In an electron microscope, a turning needle lifts thin slices off a sample. Its 3 mm shaft runs inside a stainless steel sleeve, and this part carries the shaft's lower bearing ahead of the sleeve. Distances run along the needle's axis from the point where the beams cross.

- Sleeve: 12 mm outside, 9 mm inside, cut square at 150 mm. It is held only above 520 mm.
- Bearing: a PEEK bush, 4.52 mm outside and 6 mm long, with its lower face at 65 mm.
- Motion: the whole assembly advances 25 mm toward the crossing and shifts 5 mm each way across the axis.
- Keep clear of the lens, a cone of 28° half angle about the vertical with its apex at the crossing. The needle's axis leans 44° from vertical.
- Vacuum of 3e-6 mbar, with no disturbance of the lens's magnetic field.
- Keep the free end light, because its vibration reaches the needle.
- 60 a year.

The bearing must sit 85 mm ahead of the sleeve, close to a lens cone, and add little weight there. I turn the part from 316 stainless, which welds to the sleeve and is practically non-magnetic.

The outside tapers from 8 mm near the sleeve to 5.5 mm at the tip. Fully advanced and shifted toward the lens, the tip clears the cone by 40 sin 16° - 7.75 cos 16° = 3.6 mm. A 12 mm tube carried to the same place would have only 0.5 mm. The taper also saves weight.

One 4.5 mm bore runs the full 95 mm, drilled from both ends. The lowest 6 mm, where the bush sits, are drilled under size and reamed to 4.5 H7, because a drill alone cuts too wide for a press fit. The bore grips the bush by 0.008 to 0.02 mm and leaves 0.75 mm round the shaft. The wall at the tip is 0.5 mm.

An 8.8 mm spigot, 10 mm long, centres the part in the sleeve. Its gap opens into the sleeve, which empties only slowly past the bush, so the pump-down must be tested. The 12 mm rim meets the sleeve flush for the weld, which is then polished.

CAD program (FreeCAD, mm):

```python
"""Probe nose."""

import FreeCAD as App
import Part
from FreeCAD import Vector

PROBE_SLEEVE = (12, 9)
PROBE_SLEEVE_END = 150
PROBE_NOSE_END, PROBE_SPIGOT_L, STEM_BUSH_D = 65, 10, 4.5


def turned(points):
    """A profile (radius, height), revolved about z."""
    corners = [Vector(r, 0, z) for r, z in points]
    face = Part.Face(Part.makePolygon(corners + corners[:1]))
    return face.revolve(Vector(0, 0, 0), Vector(0, 0, 1), 360)


(r, bore), end = (d / 2 for d in PROBE_SLEEVE), PROBE_SLEEVE_END
nose = turned([
    (STEM_BUSH_D / 2, PROBE_NOSE_END),
    (2.75, PROBE_NOSE_END),
    (4, end - 4),
    (r, end - 2),
    (r, end),
    (bore - 0.1, end),
    (bore - 0.1, end + PROBE_SPIGOT_L),
    (STEM_BUSH_D / 2, end + PROBE_SPIGOT_L),
])

result = nose
Part.show(result)
```
